- Closes one open side of a robot's forearm, a beam with an H-section, and on the left arm hides the cable in it.
- Datum: x from the forearm's pivot axis, z from the beam's middle plane.
- The beam's two edges end at z = 34; they are 54 mm apart outside and 49 mm inside. Its web's near face is at z = 2.
- The web has 4.5 mm holes at x = 75 and 175 on the centreline. Behind its 4 mm thickness wait M4 threads, 8 mm deep.
- Round joint housings end the beam: 88 mm diameter at x = 0 and 78 mm at x = 240.
- Fork plates swing past at z = 43.
- A 4.5 mm cable passes these holes, 13.9 mm or more from their centres.
- Knocks from hands only; indoors. 60 a year.

The web lies 32 mm below the beam's edge, so the lid reaches down to it with two tubes. Each is 13 mm outside and has a 3 mm floor that bears on the web. An M4 x 12 screw then passes 3 mm of floor and 4 mm of web and still has 5 mm of thread. The head sits deep in its 8.6 mm well, and the tube leaves more than 5 mm to the cable.

Resin printing forms tubes and shell in one piece. The lid is 54 mm wide like the beam and 7 mm high. Its top at z = 41 stays 2 mm below the swinging fork, and its long edges slope at 45 degrees. Inside it is hollowed to a 2 mm roof. The ends are cut to arcs of 89 and 79 mm diameter, which leaves 0.5 mm round each joint housing.

The model, in CadQuery:

```python
"""Inner forearm lid."""

import cadquery as cq

FOREARM_L = 240
CLEAR = {2.5: 2.9, 3: 3.4, 4: 4.5, 5: 5.5, 6: 6.6, 8: 9}
WELL = {3: 7.6, 4: 8.6}  # room in a shell for a button head, with or without a spring washer; here without
BODY_W = 42
FORE_HALF, FORE_W, LID_SCREWS = 27, 34, [(75, 0), (175, 0)]
LIMB_WALL = 2


def level(z):
    return cq.Workplane("XY", origin=(0, 0, z))


def both(half):
    """The whole of an outline whose half at positive x is given."""
    return [*half, *[(-x, y) for x, y in reversed(half)]]


def posts(z, spots, d, length):
    """Round bosses, or holes, upward from this level."""
    return level(z).pushPoints(spots).circle(d / 2).extrude(length)


def wells(body, z, spots, length):
    """Tubular screw wells that stand on the beam's web at this level."""
    return (
        body.union(posts(z, spots, 13, length))
        .cut(posts(z, spots, CLEAR[4], 3))
        .cut(posts(z + 3, spots, WELL[4], length + 5))
    )


height = BODY_W - FORE_W - 1
lid = (
    cq.Workplane("YZ", origin=(30, 0, 0))
    .polyline(both([(FORE_HALF, FORE_W), (FORE_HALF, FORE_W + 2), (FORE_HALF - 5, FORE_W + height)]))
    .close()
    .extrude(FOREARM_L - 55)
)
lid = lid.cut(
    cq.Workplane("XY", origin=(50, 0, FORE_W)).box(
        FOREARM_L - 45 - 50, 2 * (FORE_HALF - 6), height - LIMB_WALL, centered=(False, True, False)
    )
)
lid = lid.cut(posts(0, [(0, 0)], 88 + 1, 50))
lid = lid.cut(posts(0, [(FOREARM_L, 0)], 78 + 1, 50))
lid = wells(lid, 2, LID_SCREWS, FORE_W + height - 3)

result = lid
```
